This is the upper half of a leg exoskeleton's hinge. We need six a year, three per leg. Datum: the hinge axis is z, pointing away from the leg; y is up.

- Bearings: two 25 × 37 × 7, at z = -3 to 4 and 8 to 15.
- Tube: 19 mm, along y at z = 0, ending at y = 58. M3 × 30 cross screws at y = 65 and 75.
- Lower half: face at z = -6, from which a ring magnet, 44 mm inside and 60 mm outside, stands out to z = -5; its lug sweeps past 44 mm from the axis.
- Stop pins: 6 mm, radius 35, reaching z = -1; 145 degrees of travel centred downward.
- Sensor board: 29 × 17.5 × 1.6, centred at (-3.7, 30.5), seated with its 0.25 mm insulator at z = 0.75, entering from -x. An M2 × 5 screw at (-15, 36) holds it, and its 3 mm cable leaves upward at x = 20, beside the lug.
- Outer face z = 13: M5 at radius 28 (30, 150, 210, 330 degrees), or M4 × 20 from the leg's side at radius 37 (8, 26, 154, 172).

Peak torque is 25 N m; a runaway puts 165 N m on one pin.

One piece has to hold bearings, tube, stop and sensor in line, so I mill it from 7075 plate on both faces, then bore the tube socket in a jig.

- The drum is 85 mm across, which leaves 1.5 mm to the sweeping lug. Its inner face at z = -4.5 leaves 1.5 mm to the lower half's face and 0.5 mm to the magnet.
- The 37 mm bore ends on a lip of 33 mm, which locates the first bearing.
- The lug is 32 mm wide and 26 deep. That leaves 3.5 mm of wall over the socket, behind its lead-in, and takes the 30 mm cross screws. Flares of 20 mm radius lead it into the drum.
- The stop slot is 6.5 mm wide. In a runaway the pin presses with 165 / 0.035 = 4.7 kN on 6 × 3.5 mm, about 224 MPa, which is why I choose 7075.
- The board's bay is open to the rear, so the board slides out of the closed joint once its screw is taken out through the 4.5 mm hole in the lower half.
- Arc pockets between the M5 holes take out metal.

The part in FreeCAD (millimetres):

```python
"""Joint ring. The upper half of a joint: bearing bore, stop slot, sensor bay and tube lug."""

import FreeCAD as App
import Part
from FreeCAD import Vector
from math import cos, degrees, radians, sin, sqrt, tan

HIP_RANGE = (-30, 115)
PITCH = {2: 0.4, 3: 0.5, 4: 0.7, 5: 0.8}
CLEAR = {2: 2.2, 3: 3.4, 4: 4.5, 5: 5.5}
SUNK_HEAD = 2.24  # ISO 10642, in diameters
POINT = tan(radians(31))  # a 118 degree drill's point, in radii
LEAD_IN = 0.5
DRUM_D = 85
HALF = 13
RING_FACE = -4.5
LUG_W = 32
LUG_ROOT = 44
RING_LUG = 82
RING_FLARE = 20
RIM_HOLE_D = 3
RIM_HOLE_Z = 5
SOCKET_D = 19.05
SOCKET_DEPTH = 25
CROSS_AT, CROSS_D = (7, 17), 3.2
JOINT_BEARING, BEARING_AT, LIP_D = (25, 37, 7), (-3, 8), 33  # 6805
RING_SCREWS = (28, (30, 150, 210, 330))
MODULE_SCREWS, MODULE_SEAT, MODULE_HEAD_D = (37, (8, 26, 154, 172)), 0, 7.5  # put in from the leg's side, through the lower half
STOP_R, STOP_PIN, STOP_SLOT = 35, (6, 12), 6.5
STOP_ARC = (HIP_RANGE[1] - HIP_RANGE[0]) / 2
BAY_W = 18
BAY_END = 19
BAY_Y = 30.5
BAY_FLOOR = 0.75
BAY_CORNER = 3
CABLE_WAY = (9, 8)
CABLE_X = 20
BOARD_X = -3.7
BOARD_HOLE = (-11.3, -5.5)
RING_POCKETS, RING_POCKET_W, RING_POCKET_FLOOR = ((58, 122), (178, 182), (238, 302), (-2, 2)), 12, 2.5  # between the M5 holes
X, Z = Vector(1, 0, 0), Vector(0, 0, 1)


def pos(x, y, z=0):
    return App.Placement(Vector(x, y, z), App.Rotation())


def turn(axis, angle):
    return App.Placement(Vector(0, 0, 0), App.Rotation(axis, angle))


FLIP = turn(X, 180)
BOARD_PLACE = pos(BOARD_X, BAY_Y, BAY_FLOOR) * FLIP
BOARD_SCREW = BOARD_PLACE * pos(*BOARD_HOLE)


def facing(origin, way):
    """A place on a face whose outward normal is way."""
    return App.Placement(Vector(*origin), App.Rotation(Z, Vector(*way)))


def circle_of(pattern, z=0):
    radius, angles = pattern
    return [turn(Z, a) * pos(radius, 0, z) for a in angles]


def radial(radius, angle, z):
    return turn(Z, angle) * facing((radius, 0, z), (1, 0, 0))


def half_section(points):
    """The face through (diameter, z) corners, to be revolved about z."""
    corners = [Vector(d / 2, 0, z) for d, z in points]
    return Part.Face(Part.makePolygon(corners + corners[:1]))


def bored(shape, places, steps):
    """Cuts a hole of (diameter, depth) steps below each place."""
    points = [(0, 0)] + [(d, -z) for d, z in steps]
    if steps[-1][0] > 0:
        points.append((0, -steps[-1][1]))
    hole = half_section(points).revolve(Vector(0, 0, 0), Z, 360)
    return shape.cut([hole.transformed(p.toMatrix()) for p in places]).removeSplitter()


def drilled(shape, places, d, depth):
    return bored(shape, places, [(d, 0), (d, depth)])


def seat(shape, places, d, depth):
    """A bore with a lead-in."""
    return bored(shape, places, [(d + 2 * LEAD_IN, 0), (d, LEAD_IN), (d, depth)])


def tapped(shape, places, d, depth):
    """A blind thread, drilled three pitches deeper."""
    core, bottom = d - PITCH[d], depth + 3 * PITCH[d]
    return bored(shape, places, [(d, 0), (d, depth), (core, depth), (core, bottom), (0, bottom + POINT * core / 2)])


def countersunk(shape, places, d, depth, hole=None):
    hole = hole or CLEAR[d]
    return bored(shape, places, [(SUNK_HEAD * d, 0), (hole, (SUNK_HEAD * d - hole) / 2), (hole, depth)])


def cross_holes(shape, places, half, width):
    """For M3 screws through a tube: clear in the near wall, tapped in the far one."""
    shape = countersunk(shape, places, 3, half, CROSS_D)
    return drilled(shape, places, 3, width)


def tube_socket(shape, place, depth=SOCKET_DEPTH):
    return bored(shape, [place], [(SOCKET_D + 2 * LEAD_IN, 0), (SOCKET_D, LEAD_IN), (SOCKET_D, depth), (0, depth + POINT * SOCKET_D / 2)])


def block(x, y, z):
    """A box between pairs of coordinates."""
    return Part.makeBox(x[1] - x[0], y[1] - y[0], z[1] - z[0], Vector(x[0], y[0], z[0]))


def prism(edges, z):
    """The closed outline, drawn at z = 0, extruded between a pair of heights."""
    face = Part.Face(Part.Wire([e.toShape() for e in edges]))
    face.translate(Vector(0, 0, z[0]))
    return face.extrude(Vector(0, 0, z[1] - z[0]))


def polar(radius, angle):
    return Vector(radius * cos(radians(angle)), radius * sin(radians(angle)), 0)


def arc_slot(radius, start, end, width, z):
    """A round-ended slot along an arc about z."""
    r = width / 2
    middle = (start + end) / 2
    return prism([
        Part.Arc(polar(radius + r, start), polar(radius + r, middle), polar(radius + r, end)),
        Part.Arc(polar(radius + r, end), polar(radius, end) + polar(r, end + 90), polar(radius - r, end)),
        Part.Arc(polar(radius - r, end), polar(radius - r, middle), polar(radius - r, start)),
        Part.Arc(polar(radius - r, start), polar(radius, start) + polar(r, start - 90), polar(radius + r, start)),
    ], z)


def across(p):
    return Vector(-p.x, p.y, p.z)


RING_CROSS = [facing((LUG_W / 2, RING_LUG - s, 0), (1, 0, 0)) for s in CROSS_AT]
RIM_HOLE = radial(DRUM_D, 270, RIM_HOLE_Z)  # starts clear of the rim

# Drum and lug, with a flare tangent to both
drum_r = DRUM_D / 2
flare_x = LUG_W / 2 + RING_FLARE
flare = Vector(flare_x, sqrt((drum_r + RING_FLARE) ** 2 - flare_x ** 2), 0)
root = flare * (drum_r / (drum_r + RING_FLARE))
neck = Vector(LUG_W / 2, flare.y, 0)
bend = flare + (root + neck - flare * 2).normalize() * RING_FLARE
tip = Vector(LUG_W / 2, RING_LUG, 0)
ring = prism([
    Part.Arc(across(root), Vector(0, -drum_r, 0), root),
    Part.Arc(root, bend, neck),
    Part.LineSegment(neck, tip),
    Part.LineSegment(tip, across(tip)),
    Part.LineSegment(across(tip), across(neck)),
    Part.Arc(across(neck), across(bend), across(root)),
], (-HALF, HALF))
ring = ring.cut(block((-DRUM_D, DRUM_D), (-DRUM_D, LUG_ROOT), (-HALF, RING_FACE)))

# Stop slot, sensor bay and cable way
sunk = (RING_FACE, BAY_FLOOR)
arc = STOP_ARC - degrees((STOP_SLOT - STOP_PIN[0]) / 2 / STOP_R)
stop_slot = arc_slot(STOP_R, 270 - arc, 270 + arc, STOP_SLOT, sunk)
bay = block((BAY_END - DRUM_D, BAY_END), (BAY_Y - BAY_W / 2, BAY_Y + BAY_W / 2), sunk)
# the bay's other inner corner opens into the cable way
bay = bay.makeFillet(BAY_CORNER, [e for e in bay.Edges
                                  if e.CenterOfMass.x > BAY_END - 0.01 and e.CenterOfMass.y < BAY_Y - 1])
cable_r = CABLE_WAY[1] / 2
left, right = CABLE_X - cable_r, CABLE_X + cable_r
low, high = BAY_Y, BAY_Y + CABLE_WAY[0]
cable_way = prism([
    Part.Arc(Vector(left, low, 0), Vector(CABLE_X, low - cable_r, 0), Vector(right, low, 0)),
    Part.LineSegment(Vector(right, low, 0), Vector(right, high, 0)),
    Part.Arc(Vector(right, high, 0), Vector(CABLE_X, high + cable_r, 0), Vector(left, high, 0)),
    Part.LineSegment(Vector(left, high, 0), Vector(left, low, 0)),
], sunk)
ring = ring.cut([stop_slot, bay, cable_way]).removeSplitter()

ring = ring.cut([arc_slot(RING_SCREWS[0], start, end, RING_POCKET_W, (RING_POCKET_FLOOR, RING_POCKET_FLOOR + HALF))
                 for start, end in RING_POCKETS])
ring = seat(ring, [pos(0, 0, HALF)], JOINT_BEARING[1], HALF - BEARING_AT[0])
ring = drilled(ring, [pos(0, 0, HALF)], LIP_D, 2 * HALF)
ring = tapped(ring, circle_of(RING_SCREWS, HALF), 5, 10.5)
ring = tapped(ring, [BOARD_SCREW], 2, 4)
ring = drilled(ring, circle_of(MODULE_SCREWS, HALF), CLEAR[4], HALF - MODULE_SEAT)
ring = drilled(ring, circle_of(MODULE_SCREWS, MODULE_SEAT), MODULE_HEAD_D, HALF)
ring = drilled(ring, [RIM_HOLE], RIM_HOLE_D, DRUM_D - RING_SCREWS[0])
ring = tube_socket(ring, facing((0, RING_LUG, 0), (0, 1, 0)))
ring = cross_holes(ring, RING_CROSS, LUG_W / 2, LUG_W)

result = ring
Part.show(result)
```
